When a small robot kneels or gets up from carpet, the front of its thigh rubs on the floor just above the knee, and this part takes the scuffs in its place. It lies on a flat face of 2 mm aluminium sheet, 36 mm wide between its bends, with two 2.2 mm holes 26 mm apart on a level line, open behind. From that line the face runs 24 mm down to its free end and 4 mm up to a window. The load is about half the robot's 39 N weight, with rubbing; six are needed a year.

This is a wear part, so it should be quick to replace and need no fitting. A flat piece of 1.5 mm 5052-H32, laser-cut and anodised, does that.

- It is 32 mm wide, so it stays on the flat and off the bends by 2 mm at each side.
- It reaches from 3 mm above the hole line to 23 mm below. That covers the face down to 1 mm from its end and stays out of the window.
- Two M2 screws with nuts behind hold it. Their heads stand 1.6 mm proud, so they sit at the upper edge, away from the knee.
- The corners are rounded to 2 mm so that they don't catch in carpet.

The part in CadQuery (millimetres):

```python
"""Knee plate. Takes the scuffs of kneeling. Its back lies on the thigh's flat face at z = 0.

y runs down the thigh from the hip's pitch axis: the hole line is at y = 103, and the face ends at y = 127.
"""

import cadquery as cq

THIN = 1.5
CLEAR = {2: 2.2, 2.5: 2.7, 3: 3.3, 4: 4.3}
KNEE_PLATE, KNEE_PLATE_WIDE, KNEE_SCREWS = (100, 126), 32, [(-13, 103), (13, 103)]

y0, y1 = KNEE_PLATE

plate = (
    cq.Workplane("XY")
    .center(0, (y0 + y1) / 2)
    .rect(KNEE_PLATE_WIDE, y1 - y0)
    .extrude(THIN)
    .edges("|Z")
    .fillet(2)
)

holes = cq.Workplane("XY").pushPoints(KNEE_SCREWS).circle(CLEAR[2] / 2).extrude(THIN)

result = plate.cut(holes)
```
